- Moves the plunger of a dosing syringe up and down over 60 mm. One per machine, 200 a year.
- Datum: lead screw axis, and the face where the nut's flange bears from below; y toward the rail, z up, in mm.
- Screw 8 mm thick; nut flange with four M3 threads on a 16 mm circle, turned 45°.
- The rail's carriage presents its face at y 17. Four M3 threads on a 20 mm square, centred at z 23, are only 3.5 mm deep.
- The plunger stands at y -22 and ends in an M3 stud 6 mm long.
- A 3 mm pin, pressed in at x 10, y -27, points down to the home sensor.
- The screw can push with 150 N at peak. Any flexing shows up as a dosing error.

The plunger sits 22 mm to one side of the screw, so 150 N makes 3.3 N m that has to reach the rail. An L milled from one aluminium bar carries it without a joint that could slip.

The shelf is 30 mm wide and 8 mm thick. At the screw's 9 mm hole, 21 mm of width remains: 3,300 N mm over 224 mm³ is 15 MPa. That thickness also takes the whole 6 mm stud in its M3 thread.

The upright is 5 mm thick, and 34 MPa is the most it sees, across the lower pair of screw holes. A stock M3 x 8 screw through it enters the carriage by 3 mm and can't bottom in the 3.5 mm thread. It rises to z 38, 5 mm above the upper screws.

The shelf is drilled in the mill, and the four holes in the back in a jig.

The part in FreeCAD (millimetres):

```python
"""Diluter slider. Origin: the lead screw's axis on the shelf's underside."""

import math
import FreeCAD as App
import Part
from FreeCAD import Vector

PIN_HOLE = 2.97
DILUTER_BACK = 30
SYRINGE_Y = -22
SHELF_T = 8
DILUTER_PIN = (10, -27)


def polar(r, degrees):
    return r * math.cos(math.radians(degrees)), r * math.sin(math.radians(degrees))


def square(pitch, centre=(0, 0)):
    return [(centre[0] + x * pitch / 2, centre[1] + y * pitch / 2) for x in (-1, 1) for y in (-1, 1)]


def circle_of(r, count, start=0):
    return [polar(r, start + k * 360 / count) for k in range(count)]


def block(x0, x1, y0, y1, z0, z1):
    return Part.makeBox(x1 - x0, y1 - y0, z1 - z0, Vector(x0, y0, z0))


def rounds(d, places, start, end):
    """Upright cylinders at places (x, y), from start to end in z."""
    return [Part.makeCylinder(d / 2, end - start, Vector(x, y, start)) for x, y in places]


NUT_PCD = 16
RAIL_H = 13
SLIDER_PITCH = 20
DILUTER_SLIDER_Z = 23  # the rail's slider above the shelf's underside

back = DILUTER_BACK - RAIL_H
slider = block(-15, 15, -32, back, 0, SHELF_T)
slider = slider.fuse(block(-15, 15, back - 5, back, SHELF_T, DILUTER_SLIDER_Z + 15)).removeSplitter()

holes = rounds(9, [(0, 0)], 0, SHELF_T)
holes += rounds(3.4, circle_of(NUT_PCD / 2, 4, 45), 0, SHELF_T)
holes += rounds(3, [(0, SYRINGE_Y)], 0, SHELF_T)  # M3
holes += rounds(PIN_HOLE, [DILUTER_PIN], 0, SHELF_T)
holes += [
    Part.makeCylinder(3.4 / 2, 5, Vector(x, back, z), Vector(0, -1, 0))
    for x, z in square(SLIDER_PITCH, (0, DILUTER_SLIDER_Z))
]

result = slider.cut(holes)
Part.show(result)
```
